This plate rides along X and carries the whole Y axis of a small plate-handling stage.

- Datum: x = 0 on the Y rail's axis, y = 0 on the rear X rail's axis; mm.
- Below: three carriages at (0, 0), (0, 200) and (−43, 200), each with M3 threads on 20 (x) × 25 (y).
- On top: a 12 wide profile rail, 196 long, middle at y 101, eight M3 screws at 25 pitch. It must be held straight.
- Y screw drive at x −40: its two feet, tapped M3 from below at x −48 and −32, stand at y 24 and 177.
- X nut's foot: M3 at (0, 206) and (0, 214); its underside is 8 above the carriages.
- Cable chain block: M3 at (−60, −34.5) and (−60, −26.5). Chain tray: M3 at (23, −8) and (35, −8). Cable clip: M3 at (0, −4).
- Load: 15 N from the stage above, and a hand's 50 N as far as 98 to one side of the Y rail and 71 beyond the front X rail.
- Spilt buffer is possible. 300 a year.

Many holes and a locating seat on one flat piece ask for milling: 6061, worked from both sides and anodised against spilt buffer.

The X nut fixes the thickness at 8 mm. Beside its window the plate is 49 mm wide, so 65 N at mid-span bends it by 65 × 200³ / (48 × 69,000 × 2,090) = 0.08 mm, without counting the steel rail on top. A hand beyond the rails also twists it, which needs a test.

The rail lies in a seat 1 mm deep and 12.1 mm wide, which keeps it straight while it is screwed down. The carriage screws are counterbored 3.5 mm, so their heads stay below the surface; those nearest the Y rail stand 10 mm to either side of its axis and just clear it.

The main body is 83 × 239 mm. A narrow tab at the rear left reaches the chain block, and a lobe at the right reaches the tray. A window of 34 × 118 mm under the Y screw takes out about 85 g of moving mass.

The model, in build123d:

```python
"""Stage plate. Rides on the X carriages and carries the Y axis.

The Y rail's axis stands at x = -20 and the rear X rail's at y = 156; the underside lies on z = 0.
"""

from build123d import *

UP = (0, 0, 1)
FORE = (0, 1, 0)
AFT = (0, -1, 0)
LEFT = (-1, 0, 0)
SIDES = (-1, 1)
HANGING = (Align.CENTER, Align.CENTER, Align.MAX)


def at(x, y, z, way=UP):
    """A place whose z axis points the given way: out of a hole, or toward a screw's head."""
    return Plane((x, y, z), z_dir=way).location


def spots(points, z=0, way=UP):
    return [at(x, y, z, way) for x, y in points]


def on(frame, places):
    return [frame * place for place in places]


def row(middle, pitch, count):
    return [middle + pitch * (k - (count - 1) / 2) for k in range(count)]


def four(across, along, x=0, y=0):
    return [(x + i * across / 2, y + j * along / 2) for i in SIDES for j in SIDES]


CLEAR = {2.5: 2.9, 3: 3.4, 4: 4.5, 5: 5.5}
COUNTERBORE = 6.5
FOOT_H = 20
BASE_T, SEAT = 8, 1
BASE_Z = FOOT_H + BASE_T
GUIDE = {9: (9, 6.5, 20, 3.5, 10, 2, 20, 28.9, 10, 15, 3), "9 long": (9, 6.5, 20, 3.5, 10, 2, 20, 39.9, 16, 15, 3),
         12: (12, 8, 25, 4.5, 13, 3, 27, 34.7, 15, 20, 3.5), 15: (15, 10, 40, 4.5, 16, 4, 32, 42.1, 20, 25, 4)}
SIPPER_X = -3
BUFFER_TUBE = (-78, 0)
PLATE_X = SIPPER_X - BUFFER_TUBE[0]
X_ENDS = (-57, 193)
Y_ENDS = (262, 377)
Y_TRAVEL = Y_ENDS[1] - Y_ENDS[0]
AXIS_H = 22
MOUNT_T = 10
MOUNT_SCREW = 8
BUFFER_H = 8
NUT_BLOCK_T = 12
NUT_BLOCK_H = 12
TONGUE_U = (28, 36)
TONGUE_Z = 1
X_RAIL_Y = (156, 356)
X_SCREW_Y = 398
GUIDE_X, Y_SCREW_X = -20, -60  # x of the Y rail and of the Y screw
X_CARRIAGES = [(GUIDE_X, X_RAIL_Y[0]), (GUIDE_X, X_RAIL_Y[1]), (-63, X_RAIL_Y[1])]
STAGE_Z, STAGE_T, STAGE_X, STAGE_Y = BASE_Z - SEAT + GUIDE[15][4], 8, (-86, -3), (136, 375)
STAGE_TOP = STAGE_Z + STAGE_T
Y_RAIL_MID, Y_RAIL_L = 257, 196
OVERHANG = 63  # along y, from the middle of the stage above to that of the microplate it carries
STAGE_CLIP = (-20, 152)
CHAIN = (17, 12.5)
LINK_L = 12
LINK_HOLES = [(0, 12.5), (0, 20.5)]
CHAIN_BLOCK_H = 14
X_CHAIN_Y = 109
CHAIN_TRAY_Y = (138, 154, 298)
CHAIN_TRAY_SCREWS = [(3, 148), (15, 148)]
X_STAGE = Pos(PLATE_X, 0, STAGE_Z)
NUT_HOME = MOUNT_T + BUFFER_H + NUT_BLOCK_T / 2
X_DRIVE = Plane((X_ENDS[1] + GUIDE_X + NUT_HOME, X_SCREW_Y, BASE_Z + AXIS_H), AFT, LEFT).location
Y_DRIVE = Plane((PLATE_X + Y_SCREW_X, Y_ENDS[0] - OVERHANG - NUT_HOME, STAGE_TOP + AXIS_H), LEFT, FORE).location
X_NUT = X_DRIVE * Pos(0, 0, NUT_HOME + X_ENDS[1] - PLATE_X)
X_NUT_BLOCK = X_NUT
Y_END = Y_DRIVE * Pos(0, 0, 2 * NUT_HOME + Y_TRAVEL) * Rot(0, 180, 0)
MOUNT_FEET = [at(s * MOUNT_SCREW, -AXIS_H, MOUNT_T / 2, AFT) for s in SIDES]
TONGUE_SCREWS = [at(u, NUT_BLOCK_H, 0, FORE) for u in TONGUE_U]
X_LINK = STAGE_X[0] + LINK_L / 2
X_LINKS = [Pos(sum(X_ENDS) / 2 + X_LINK, X_CHAIN_Y, BASE_Z), X_STAGE * Pos(X_LINK, X_CHAIN_Y, STAGE_T + CHAIN_BLOCK_H)]


def rail_holes(size, length):
    pitch = GUIDE[size][2]
    return row(0, pitch, int((length - 10) // pitch) + 1)


X_CARRIAGE_SCREWS = [hole for x, y in X_CARRIAGES for hole in four(*GUIDE[15][8:10], x, y)]
Y_RAIL_SCREWS = [(GUIDE_X, Y_RAIL_MID + y) for y in rail_holes(12, Y_RAIL_L)]


def drill(places, d, depth):
    with Locations(*places):
        Cylinder(d / 2, depth, align=HANGING, mode=Mode.SUBTRACT)


def counterbore(places, sunk, depth):
    """For an M3 cap screw."""
    drill(places, CLEAR[3], depth)
    drill(places, COUNTERBORE, sunk)


def below(places, depth):
    return [place * Pos(0, 0, -depth) for place in places]


def far_side(places, depth):
    """The same holes as seen from the piece that lies beyond them."""
    return [place * Pos(0, 0, depth) * Rot(180, 0, 0) for place in places]


def seen_from(frame, places):
    return on(frame.inverse(), places)


def outline(points, radius=0, plane=Plane.XY):
    """A sketch through the points; a third number is that corner's own radius."""
    with BuildSketch() as sketch:
        Polygon(*[p[:2] for p in points], align=None)
        for x, y, *own in points:
            if r := own[0] if own else radius:
                fillet(sketch.vertices().sort_by_distance((x, y, 0))[0], r)
    face = sketch.sketch.face()
    return plane * (face if face.normal_at().Z > 0 else -face)


def box(x0, x1, y0, y1, radius=0, plane=Plane.XY):
    return outline([(x0, y0), (x1, y0), (x1, y1), (x0, y1)], radius, plane)


t, seat = STAGE_T, (GUIDE[12][0] + 0.1) / 2
with BuildPart() as plate:
    tab_x, tab_y, lobe_x, lobe_y = STAGE_X[0] + LINK_L + 2, X_CHAIN_Y - CHAIN[0] / 2, CHAIN_TRAY_SCREWS[1][0] + 6, CHAIN_TRAY_Y[1]
    extrude(outline([(STAGE_X[0], tab_y), (tab_x, tab_y), (tab_x, STAGE_Y[0], 6.5), (lobe_x, STAGE_Y[0]), (lobe_x, lobe_y), (STAGE_X[1], lobe_y, 6.5),
                     (STAGE_X[1], STAGE_Y[1]), (STAGE_X[0], STAGE_Y[1])], 3), t)
    extrude(box(GUIDE_X - seat, GUIDE_X + seat, Y_RAIL_MID - Y_RAIL_L / 2 - 4.5, Y_RAIL_MID + Y_RAIL_L / 2 + 4.5, 4.5, Plane.XY.offset(t)), -SEAT, mode=Mode.SUBTRACT)
    extrude(box(Y_SCREW_X - 14, Y_SCREW_X + 20, 198, 316, 8), t, mode=Mode.SUBTRACT)
    counterbore(spots(X_CARRIAGE_SCREWS, t), 3.5, t)
    drill(spots(Y_RAIL_SCREWS + CHAIN_TRAY_SCREWS + [STAGE_CLIP], t) + seen_from(X_STAGE, on(X_LINKS[1], spots(LINK_HOLES, -CHAIN_BLOCK_H))), 3, t)
    drill(seen_from(X_STAGE, below(on(X_NUT_BLOCK, TONGUE_SCREWS), NUT_BLOCK_H - TONGUE_Z)), 3, t)
    drill(far_side(seen_from(X_STAGE, on(Y_DRIVE, MOUNT_FEET) + on(Y_END, MOUNT_FEET)), 0), CLEAR[3], t)

result = plate.part
```
